- Foot of a robot arm, between its stand and the first joint. Datum: the stand's face and the arm's axis.
- Stand: four M8 screws at 45°, 135°, 225°, 315° and two 8 mm dowels at 0° and 180°, all at radius 85.
- Joint flange: its 143.9 mm spigot bears at height 32 and its 150 mm lip ends at 38.2. A 112 mm boss reaches down to 26.
- Ten M6 screws from the flange at radius 65, every 30° except 0° and 180°, end at height 22.6.
- An M3 screw enters the flange radially at height 35, 80.5°.
- Supply connector at 90°: M16 x 1.5, stem 7 mm, hexagon 19 mm across flats. It must clear the stand.
- Slack wires need a loop inside.
- Load: 330 N m tipping, 330 N m twisting, 400 N weight.
- 3,000 a year.

Nearly every surface is round, so the base is turned from thick 6061 tube, then drilled and tapped; only the scallops and the connector's flat are milled.

The foot is 190 mm across and 12 mm thick. Even if one far M8 screw took all the tipping, it would see only 330 / (0.095 + 0.085) = 1.8 kN, which is light for M8. Scallops 18 mm wide let their heads sit on the flat foot below the cone.

The upper recess is 6 mm deep and 144 mm across for the spigot. Under it a ring 9.5 mm thick takes the M6 threads right through, giving 9.4 mm of engagement. Its 116 mm bore clears the boss by 2 mm a side.

Below that is a room 140 mm across and 22.5 mm high for the wires' loop; the stand closes it. The connector sits on a flat 77 mm from the axis, where the wall is 7 mm thick. Its axis is 14 mm up, so the hexagon's corners clear the stand by 3 mm.

The part in FreeCAD (millimetres):

```python
"""Base. The face that it is bolted to closes its underside."""

import math
import FreeCAD as App
import Part
from FreeCAD import Vector

SHOULDER_HEIGHT = 127.3
CLEAR = {2: 2.4, 2.5: 2.9, 3: 3.4, 4: 4.5, 5: 5.5, 6: 6.6, 8: 8.5}
LEAD_IN = 0.5
SPIGOT = 6  # depth of every port's recess


class Joint:
    """A joint module. Its origin is where the port's axis meets its own; +z points to the lid and +x to the port."""

    def __init__(j):
        j.port_r = j.r - 0.5
        j.port_angles = [half + j.port_step * (k + 1) for half in (0, 180) for k in range(j.port_screws // 2)]
        j.align_angle = 2.5 * j.port_step + j.twist / 2 + 1


class Large(Joint):
    """Base and shoulder."""
    r = 75.5
    out = 89.3  # origin to the output's lip
    spigot_r, port_circle, port_screws, port_step, port_m, twist = 72, 65, 10, 30, 6, 9


LARGE = Large()
BASE_H = SHOULDER_HEIGHT - LARGE.out
FOOT_R, FOOT_H, FOOT_CONE, FOOT_CIRCLE, FOOT_SCALLOP = 95, 12, 26, 85, 18
FOOT_ANGLES, FOOT_DOWEL_ANGLES, FOOT_DOWEL, FOOT_DOWEL_DEEP = (45, 135, 225, 315), (0, 180), 8, 9
BASE_BORE, BASE_ROOM_R, BASE_ROOM_H = 58, 70, 22.5
INLET_Y, INLET_Z, INLET_W, INLET_R, INLET_M = 77, 14, 40, 6.5, 16


def broken(corners):
    """A closed outline from (r, z) corners; a third number chamfers that corner."""
    points = []
    for k, (r, z, *size) in enumerate(corners):
        for other in (corners[k - 1], corners[(k + 1) % len(corners)]) if size else ():
            share = size[0] / math.dist((r, z), other[:2])
            points.append((r + (other[0] - r) * share, z + (other[1] - z) * share))
        points += [] if size else [(r, z)]
    return points


def half_section(corners):
    points = [Vector(r, 0, z) for r, z in broken(corners)]
    return Part.Face(Part.makePolygon(points + [points[0]]))


def bore(d, deep, place):
    """A drill that goes down from a place, along its -z."""
    return Part.makeCylinder(d / 2, deep, Vector(0, 0, -deep)).transformed(place.toMatrix())


def around(r, degrees, z=0):
    turn = App.Placement(Vector(0, 0, 0), App.Rotation(Vector(0, 0, 1), degrees))
    return turn * App.Placement(Vector(r, 0, z), App.Rotation())


def radial(r, degrees, z):
    """A place on a cylinder, with its z pointing outward."""
    return around(r, degrees, z) * App.Placement(Vector(0, 0, 0), App.Rotation(Vector(0, 1, 0), 90))


def slot(length, width, height):
    """A slot along x, centred on the origin; length is between the centres of its ends."""
    x, y = length / 2, width / 2
    a, b, c, d = Vector(-x, -y, 0), Vector(x, -y, 0), Vector(x, y, 0), Vector(-x, y, 0)
    outline = Part.Wire([
        Part.LineSegment(a, b).toShape(),
        Part.Arc(b, Vector(x + y, 0, 0), c).toShape(),
        Part.LineSegment(c, d).toShape(),
        Part.Arc(d, Vector(-x - y, 0, 0), a).toShape(),
    ])
    return Part.Face(outline).extrude(Vector(0, 0, height))


def cut_port(body, j, z, through):
    """Two groups of threads, and the alignment screw's hole."""
    for a in j.port_angles:
        body = body.cut(bore(j.port_m, through, around(j.port_circle, a, z - SPIGOT)))
    return body.cut(bore(CLEAR[3], j.port_r - j.spigot_r + 2, radial(j.port_r + 1, j.align_angle, z - SPIGOT / 2)))


def base_section():
    j, floor = LARGE, BASE_H - SPIGOT
    return [(BASE_ROOM_R, 0, LEAD_IN), (FOOT_R, 0, LEAD_IN), (FOOT_R, FOOT_H), (j.port_r, FOOT_CONE), (j.port_r, BASE_H, 0.3), (j.spigot_r, BASE_H, 0.3), (j.spigot_r, floor),
            (BASE_BORE, floor, LEAD_IN), (BASE_BORE, BASE_ROOM_H, LEAD_IN), (BASE_ROOM_R, BASE_ROOM_H)]


base = half_section(base_section()).revolve(Vector(0, 0, 0), Vector(0, 0, 1), 360)
base = cut_port(base, LARGE, BASE_H, through=BASE_H - SPIGOT - BASE_ROOM_H)

scallop = slot(20, FOOT_SCALLOP, FOOT_CONE)
for a in FOOT_ANGLES:
    base = base.cut(scallop.transformed(around(FOOT_CIRCLE + 10, a, FOOT_H).toMatrix()))
for a in FOOT_ANGLES:  # M8 on a circle of 170
    base = base.cut(bore(CLEAR[8], FOOT_H, around(FOOT_CIRCLE, a, FOOT_H)))
for a in FOOT_DOWEL_ANGLES:  # ISO 2338 8, H7
    base = base.cut(bore(FOOT_DOWEL, FOOT_DOWEL_DEEP, around(FOOT_CIRCLE, a, FOOT_DOWEL_DEEP)))

inlet = Part.makeBox(INLET_W, 40, FOOT_CONE, Vector(-INLET_W / 2, INLET_Y, 0))
inlet = inlet.makeFillet(INLET_R, [e for e in inlet.Edges if abs(e.Vertexes[0].Z - e.Vertexes[1].Z) > 1])
base = base.cut(inlet)
base = base.cut(bore(INLET_M, INLET_Y - BASE_ROOM_R + 1, radial(INLET_Y, 90, INLET_Z)))

result = base.removeSplitter()
Part.show(result)
```
